Extra buoyancy is wanted behind the main foam of an underwater vehicle: three equal blocks side by side on its flat stern face, each lifting 25 kg in sea water at 800 m. The places are 460 mm apart, the face is 555 mm high, and on each place's centre line there is one M16 threaded socket, level, 355 mm above the lower edge. A block may reach 215 mm aft, must stay on at 3 g when lifted out, should survive knocks and come off singly, and 18 are needed a year.

To lift 25 kg, foam of 400 kg/m³ must fill at least 25 / 625 = 0.040 m³. Using the full 460 × 555 mm of each place, a thickness of 175 mm gives 0.045 m³ and nearly 28 kg.

The block is routed from cast syntactic foam, then skinned and painted. Side by side the blocks touch, so one bolt each is enough: the neighbours keep it from turning.

The bolt passes a 20 mm hole. Its head and a 50 mm washer sit in a pocket 60 mm wide and 35 mm deep, out of the way of knocks, with 140 mm of foam clamped beneath. At 3 g the block's 18 kg weighs 530 N, which acts across the level bolt, 88 mm from the stern face. Tipping about its lower edge, the block pulls the bolt with 530 × 88 / 355 = 130 N, which is 0.08 MPa under the washer. Should the clamping slacken, the bolt bears on 16 × 140 mm of foam with 0.24 MPa on average, and bends at the socket with at most 530 N × 88 mm = 47 N m, or 190 MPa in the thread's core; an A4-70 bolt yields at 450 MPa.

Corners are rounded to 18 mm and the rear edges to 12 mm, because sharp foam chips.

The model, in build123d:

```python
"""Stern block, lying on the face that meets the main foam: x = 0 is its centre line, y runs up from its lower edge, z runs aft."""

from collections import namedtuple
from functools import cache
from build123d import *

FOOT = (Align.CENTER, Align.CENTER, Align.MIN)
FOAM_H, FOAM_CORNER, FOAM_EDGE = 555, 30, 25
END_CORNER = 18
END_EDGE = 12
END_W = 460
STERN_T = 175
END_BOLT_Z, END_GRIP = 355, 140
TIE_HOLE = 20
SINK_D = 60
INSERT_D, INSERT_L, GLUE_GAP = 40, 70, 0.4


def barrel(d, z0, z1, mode=Mode.ADD):
    with Locations((0, 0, min(z0, z1))):
        Cylinder(d / 2, abs(z1 - z0), align=FOOT, mode=mode)


Block = namedtuple("Block", "width height thickness bolts sink corner edge inserts", defaults=(FOAM_CORNER, FOAM_EDGE, ()))
STERN_BLOCK = Block(END_W, FOAM_H, STERN_T, [(0, END_BOLT_Z)], STERN_T - END_GRIP, END_CORNER, END_EDGE)


def foam_block(b):
    with BuildPart() as block:
        with BuildSketch():
            RectangleRounded(b.width, b.height, b.corner, align=(Align.CENTER, Align.MIN))
        extrude(amount=b.thickness)
        if b.edge:
            fillet(block.edges().group_by(Axis.Z)[-1], b.edge)
        for x, y in b.bolts:
            with Locations((x, y, b.thickness)):
                CounterBoreHole(TIE_HOLE / 2, SINK_D / 2, b.sink, b.thickness + 1)
        for centre in b.inserts:
            with Locations(centre):
                barrel(INSERT_D + GLUE_GAP, 0, INSERT_L, Mode.SUBTRACT)
    return block.part


@cache
def make_stern_block():
    return foam_block(STERN_BLOCK)


result = make_stern_block()
```
